Four hinge lugs on a cleaning robot each need a foot that joins them to a slotted rail. The rail's face is 40 mm high, with two slots 10 mm above and below its middle that take M5 nuts. The lug is a 10 mm thick plate standing square on the foot's middle, up to 40 mm high, with two M5 threads in its edge at the same ±10 mm. At the worst lug the pin is 71 mm from the rail and carries 115 N away from it and 44 N down. Yearly need: 1,600, for outdoor use.

Lug and foot could be one milled angle, but most of the block would become chips, 1,600 times a year. Two flat parts screwed together are cheaper, so the foot is a laser-cut 6061-T6 plate, 50 × 40 × 6 mm, anodised.

Two holes on the centre line are countersunk from the rail's side. Their M5 screws pull the lug down and end flush, so the foot sits flat on the rail. Four 5.5 mm holes at ±17 mm sideways and ±10 mm up reach the slots' nuts. At 17 mm, a 10 mm washer still clears the lug's side by 7 mm.

The 44 N at 71 mm tips the foot with 3.1 N m. Over 20 mm between the rows that is 156 N, shared by the two upper screws, plus their part of the pull.

The part in FreeCAD (millimetres):

```python
"""Lug foot."""

import FreeCAD as App
import Part
from FreeCAD import Vector

LEFT, RIGHT = -1, 1
SIDES = (LEFT, RIGHT)
CLEAR = {3: 3.4, 4: 4.5, 5: 5.5, 6: 6.6, 10: 10.5}
SUNK = {4: 9, 5: 11.2, 6: 13.4}  # ISO 10642 heads


def plain(at, d, wall):
    return Part.makeCylinder(d / 2, wall + 1, Vector(*at))


def sunk(at, m, wall):
    # 90 degree countersink, open at the underside
    head = Part.makeCone(SUNK[m] / 2, 0, SUNK[m] / 2, Vector(*at))
    return plain(at, CLEAR[m], wall).fuse(head)


SLOT_OFF = 10
SLOTS = (-SLOT_OFF, SLOT_OFF)
FOOT = (50, 40, 6)
FOOT_SCREW = 17
FOOT_HOLES = [sunk((0, y, 0), 5, FOOT[2]) for y in SLOTS] + [plain((s * FOOT_SCREW, y, 0), CLEAR[5], FOOT[2]) for s in SIDES for y in SLOTS]

drilled = True

foot = Part.makeBox(*FOOT, Vector(-FOOT[0] / 2, -FOOT[1] / 2, 0))
corners = [e for e in foot.Edges if abs(e.CenterOfMass.z - FOOT[2] / 2) < 1e-6]
foot = foot.makeFillet(2, corners)
if drilled:
    for hole in FOOT_HOLES:
        foot = foot.cut(hole)

result = foot.removeSplitter()
Part.show(result)
```
